Two parallel rails under a camera drone carry the gimbal; this is one of them, and 600 are needed a year.

Positions run along the rail from the aircraft's centre, forward positive. Two hangers on the airframe pinch the rail, centred at 32 and -26.5 mm, each 7 mm wide with a 10.05 mm bore. The gimbal's bar is held by a clamp 11 mm wide, normally at 136 mm. Users slide it forward by up to 35 mm, or back almost to the front hanger, to balance their camera. Accessories on the market fit 10 mm rails.

The payload is 1.5 kg on both rails together, and a hard landing doubles its weight. The aircraft is used outdoors, and every gram counts.

The diameter is given, so wall, length and material remain. I use phenolic laminate tube with a 1 mm wall, sawn to length and left undrilled, because every neighbour pinches it.

It is 212 mm long, from 1 mm behind the rear hanger to 181 mm in front of the centre. That leaves about 39 mm of forward travel for the clamp.

Each rail carries 7.5 N, or 15 N on landing, up to 136 mm in front of the hanger's edge. 2,040 N mm on a section modulus of 58 mm3 is 35 MPa, which the laminate bears. Bending is the weaker side: at 7 GPa the bar sags about 2 mm under a still payload in its normal place. The gimbal levels that out, but a heavy camera may swing on the rails, so this needs a test in flight. Sliding the clamp back shortens the overhang.

The part in FreeCAD (millimetres):

```python
"""Rail. z runs backward from its front end, which lies 181 mm in front of the aircraft's centre."""

import FreeCAD as App
import Part
from FreeCAD import Vector

TUBE_WALL = 1
RAIL_D = 10
RAIL_L = 212

d = RAIL_D
bore = RAIL_D - 2 * TUBE_WALL
length = RAIL_L

tube = Part.makeCylinder(d / 2, length)
result = tube.cut(Part.makeCylinder(bore / 2, length))
Part.show(result)
```
